- Keeps the locating bearing of a worm shaft in its gearcase.
- Datum: the shaft's axis, on the outer face of the bearing's boss.
- The bearing is 24 mm outside and lies flush with that face. Its inner ring is 14 mm across and turns.
- A circlip on the shaft, just outside the bearing, sweeps a 14 mm circle.
- The boss is 30 mm round, with two opposite ears of 4.5 mm radius centred 15 mm from the axis. Each ear has an M3 thread, which takes the stud of a 5.5 mm hexagon standoff.
- The worm pushes with 250 N in steady running and 500 N for a second, in either direction.
- Sits in a dry, vented housing, next to a small sensor magnet on the shaft's end.
- 2,000 a year.

Only the bearing's outer ring may be touched. An 18 mm hole leaves the turning circlip 2 mm of room all round and still covers 3 mm of the ring's edge.

The bearing is flush with its boss, so a flat plate does the job, with no step to machine. It is laser cut from 2 mm S235 sheet. The outline copies the boss, with a 15 mm radius in the middle running straight into the two ears, so nothing sticks out into the housing.

At the peak each stud takes 250 N. The studs stand 3 mm outside the bearing's edge, which keeps the plate's bending lever short. Their holes are 3.4 mm, enough play for M3 threads drilled in a casting.

Tumbling takes off the burrs, so that the plate lies flat on ring and boss. Zinc plating protects it from rust.

The part in CadQuery (millimetres):

```python
"""Bearing retainer."""

import math
import cadquery as cq

END_R = 15
END_EAR_R = 4.5
END_SCREW_Y = 15
END_THREAD = 3
RETAINER_T, RETAINER_HOLE = 2, 18


def lozenge(middle_r, ear_r, ear_at):
    lean = (middle_r - ear_r) / ear_at
    side = math.sqrt(1 - lean**2)
    middle_x, middle_y = middle_r * side, middle_r * lean
    ear_x, ear_y = ear_r * side, ear_at + ear_r * lean
    return (
        cq.Workplane("XY")
        .moveTo(middle_x, -middle_y)
        .threePointArc((middle_r, 0), (middle_x, middle_y))
        .lineTo(ear_x, ear_y)
        .threePointArc((0, ear_at + ear_r), (-ear_x, ear_y))
        .lineTo(-middle_x, middle_y)
        .threePointArc((-middle_r, 0), (-middle_x, -middle_y))
        .lineTo(-ear_x, -ear_y)
        .threePointArc((0, -ear_at - ear_r), (ear_x, -ear_y))
        .close()
    )


retainer = (
    lozenge(END_R, END_EAR_R, END_SCREW_Y)
    .extrude(RETAINER_T)
    .faces(">Z")
    .workplane(origin=(0, 0, 0))
    .hole(RETAINER_HOLE)
    .faces(">Z")
    .workplane(origin=(0, 0, 0))
    .pushPoints([(0, END_SCREW_Y), (0, -END_SCREW_Y)])
    .hole(END_THREAD + 0.4)
)

result = retainer
```
